- Aims two laser distance sensors from inside a robot's jaw at the floor, one ahead and one behind, to find stairs. An aiming error of 1° is allowed.
- Datum: a point on the rear face of the head's bulkhead; x across, y up that face, z forward; mm.
- Bulkhead: holes for M3 screws at (±10, 26), put in from the front. Its hole pattern also gives the bracket its turn to the side.
- Front sensor: back of its ears centred at y −18, z −33, looking along y −0.88, z 0.47.
- Rear sensor: y 5, z −94, looking along y −0.31, z −0.95.
- Each sensor weighs 5 g, has M3 ear holes 27 apart across x, and an 8 × 4.5 plug socket on its back.
- Left and right sides of the head each take one: 400 a year.

Both aims can come from one bent strip, so the angle between the beams is set at the press brake and nobody adjusts it in the head. The strip is laser-cut steel, 36 mm wide, with three bends of 62°, 48° and 52°. The rear aim adds up all three: at ±1° a bend, which is usual for a press brake, it can be 3° out where 1° is allowed. So the drawing must hold the two sensor flats at 62° and 162° from the flat on the bulkhead, each within ±0.5°, and every piece is checked on a gauge and corrected at the press brake before it goes into the head.

The sensors weigh almost nothing, so strength doesn't set the thickness. At 3 mm an M3 thread gets six turns, and the strip resists being knocked out of aim when a plug is pulled. All six screw holes are tapped in it, so no loose nuts are needed inside the head.

Each sensor sits 18 mm from the nearest bend line, on flat metal. An 11 mm hole behind it passes the socket, which measures 9.2 mm over its corners, so the cable plugs in from the back.

The strip is symmetrical across its width. The bulkhead's holes turn it outward, so the same piece fits left and right.

The model, in CadQuery:

```python
"""Sensor bracket. Runs from the bulkhead along the inside of the jaw, and aims one step sensor at the floor ahead and one behind."""

import math
import cadquery as cq

SIDES = (1, -1)  # +x and -x of the strip's middle; z looks forward
FACE_LEAN = 22
STEP_DIP = 40
STEP_SHEET, BEND_R, STEP_WIDTH, STEP_BASE, STEP_RUN_RISE, STEP_SEAT, STEP_SOCKET_HOLE = 3, 3, 36, 34, 20, 18, 11
STEP_LEGS = (54, 40, 30)  # the front sensor's, the run along the jaw, the rear sensor's
STEP_SCREW_X = 13.5
STEP_BASE_SCREWS = [(x * 10, 26) for x in SIDES]


def heading(rise):
    """Straight down, turned about x by the rise."""
    return cq.Vector(0, math.sin(math.radians(rise)), -math.cos(math.radians(rise)))


STEP_RISES = (STEP_DIP + FACE_LEAN - 90, STEP_RUN_RISE, 90 + FACE_LEAN - STEP_DIP)
STEP_WAYS = [heading(rise) for rise in STEP_RISES]
STEP_KNEES = [cq.Vector(0, 0, -STEP_SHEET / 2)]
for way, leg in zip(STEP_WAYS, STEP_LEGS):
    STEP_KNEES.append(STEP_KNEES[-1] + way * leg)
STEP_SEATS = [cq.Plane(origin=middle, xDir=(1, 0, 0), normal=heading(rise + 90))
              for middle, rise in ((STEP_KNEES[1] - STEP_WAYS[0] * STEP_SEAT, STEP_RISES[0]),
                                   (STEP_KNEES[2] + STEP_WAYS[2] * STEP_SEAT, STEP_RISES[2]))]


def sheet_side(corners, rises, distance):
    """The corners of one side of the sheet, at a distance from its middle line."""
    before, after = [rises[0], *rises], [*rises, rises[-1]]
    return [corner + heading((a + b) / 2 + 90) * (distance / math.cos(math.radians((b - a) / 2)))
            for corner, a, b in zip(corners, before, after)]


corners = [cq.Vector(0, STEP_BASE, -STEP_SHEET / 2), *STEP_KNEES]
rises = [-90, *STEP_RISES]  # the base runs along -y
inner = sheet_side(corners, rises, STEP_SHEET / 2)
outer = sheet_side(corners, rises, -STEP_SHEET / 2)

bracket = (
    cq.Workplane("YZ", origin=(-STEP_WIDTH / 2, 0, 0))
    .polyline([(p.y, p.z) for p in inner + outer[::-1]])
    .close()
    .extrude(STEP_WIDTH)
)

# all bends turn the same way
for side, radius in ((inner, BEND_R), (outer, BEND_R + STEP_SHEET)):
    for knee in side[1:-1]:
        bracket = bracket.edges(cq.selectors.NearestToPointSelector(knee.toTuple())).fillet(radius)

bracket = bracket.cut(
    cq.Workplane("XY").pushPoints(STEP_BASE_SCREWS).circle(3 / 2).extrude(-STEP_SHEET)
)

for seat in STEP_SEATS:
    bracket = bracket.cut(
        cq.Workplane(seat)
        .circle(STEP_SOCKET_HOLE / 2)
        .pushPoints([(x * STEP_SCREW_X, 0) for x in SIDES])
        .circle(3 / 2)
        .extrude(STEP_SHEET, both=True)
    )

result = bracket
```
